Forty times a year we need a door for the 614 V bay of a farm vehicle's cabinet, tight against rain and a hose. The opening is 700 mm wide and 995 high; its centre is the datum, and depth counts back from the door's outer face. A 6 mm thick sponge lies on the frame with its face 22 mm back. It covers 334 to 349 mm from the centre to left and right, and 475 to 490 mm up and down, and should be squeezed by a third. Two hinge leaves are welded to the face, 330 to 346 mm right of centre and 350 mm up and down. A quarter-turn latch, 271 mm left at mid-height, needs a 100 × 56 mm window and two M5 screws, 48 mm left and 37 up, and 48 right and 37 down, of its own centre.

The seal sets the shape. A flat sheet would stop 19 mm short of the sponge, so I fold all four edges back and let them press on the sponge themselves. The lip is 24 mm deep against a sponge face at 22 mm, so it sinks in 2 mm of 6, the third asked for.

The door is 692 × 975 mm. That leaves 4 mm each side for the hinges' swing, 10 mm at top and bottom, and puts the 3 mm lip inside the sponge's band on every side.

It is 3 mm S235, laser-cut and folded, about 17 kg. The lips stiffen the sheet, which matters because one latch at mid-height has to hold the whole free edge. The folded corners are welded shut, or the seal would leak there. Lips that ended with their bends, 6 mm short of each corner, would stand 4 mm apart, too wide a gap to weld soundly in 3 mm sheet. So beyond its bend each lip runs on by 2.8 mm at both ends, and the inner edges come within 0.3 mm of each other, which leaves some play for folding. Between the bends themselves a notch stays open, 3 mm high and 4 mm wide at its foot; it is closed all round, so the weld can fill it. The weld is then ground flush where it presses on the sponge. The latch's window and its two 5.5 mm screw holes are cut with the blank.

The model, in build123d:

```python
"""Side door."""

from functools import cache
from build123d import *

CAB_H = 1000
CAB_D = 800
CAB_T = 3
CAB_RETURN = 50
ROOF_T = 5
DOOR_LIP = 24
DOOR_GAP = 4
WELD_GAP = 0.2  # each lip stops this short of its neighbour's inner face
FRAME_OUT = 10
SIDE_DOOR_W = CAB_D - 2 * (CAB_RETURN + DOOR_GAP)
SIDE_DOOR_H = CAB_H - ROOF_T - 2 * FRAME_OUT
LATCH_IN = 75
LATCH_SCREWS = [(-48, 37), (48, -37)]
CLEAR = {3: 3.4, 5: 5.5, 6: 6.6, 8: 9, 10: 11, 12: 13.5, 14: 15.5, 16: 17.5, 20: 22}
Z = Vector(0, 0, 1)
CUT = Mode.SUBTRACT


def folded(points, t, radius):
    """The section of a bent sheet: one face follows the points, and the metal lies to their left."""
    line = [Vector(*p) for p in points]
    ways = [(b - a).normalized() for a, b in zip(line, line[1:])]
    left = [Z.cross(way) for way in ways]
    other = [p + (a + b) * (t / (1 + a.dot(b))) for p, a, b in zip(line, left[:1] + left, left + left[-1:])]
    with BuildSketch() as shape:
        Polygon(*line, *other[::-1], align=None)
        for p, q, a, b in zip(line[1:], other[1:], ways, ways[1:]):
            for corner, r in zip((q, p) if a.cross(b).Z > 0 else (p, q), (radius, radius + t)):
                fillet(shape.vertices().sort_by_distance(corner)[0], r)
    return shape.sketch


def channel(width, lip, t):
    """A U whose back lies on 0 and whose lips point to the side of lip's sign."""
    points = [(-width / 2, lip), (-width / 2, 0), (width / 2, 0), (width / 2, lip)]
    return folded(points if lip > 0 else points[::-1], t, t)


def pan(w, h, lip, t):
    """Beyond their bends the lips run on into the corners, where they are welded together."""
    extrude(Plane.XZ * channel(w, lip, t), h / 2 - 2 * t, both=True)
    extrude(Plane.YZ * channel(h, lip, t), w / 2 - 2 * t, both=True)
    with BuildSketch(Plane.XY.offset(lip)) as lips:
        with GridLocations(w - t, 0, 2, 1):
            Rectangle(t, h - 2 * (t + WELD_GAP))
        with GridLocations(0, h - t, 1, 2):
            Rectangle(w - 2 * (t + WELD_GAP), t)
    extrude(lips.sketch, (2 * t / abs(lip) - 1) * lip)  # from the lips' edge back to the bends


def latch_holes(width, heights):
    for v in heights:
        with BuildSketch() as shape:
            with Locations((LATCH_IN - width / 2, v)):
                RectangleRounded(100, 56, 6)
                with Locations(*LATCH_SCREWS):
                    Circle(CLEAR[5] / 2)
        extrude(shape.sketch, -CAB_T, mode=CUT)


@cache
def make_side_door(vented=False):
    """Closed, as this bay needs it; vented adds air slots, for a bay that must be cooled."""
    with BuildPart() as part:
        pan(SIDE_DOOR_W, SIDE_DOOR_H, -DOOR_LIP, CAB_T)
        if vented:
            with BuildSketch():
                with GridLocations(0, 640, 1, 2):
                    with GridLocations(200, 24, 2, 5):
                        SlotOverall(170, 8)
            extrude(amount=-CAB_T, mode=CUT)
        latch_holes(SIDE_DOOR_W, [0])
    return part.part


result = make_side_door()
```
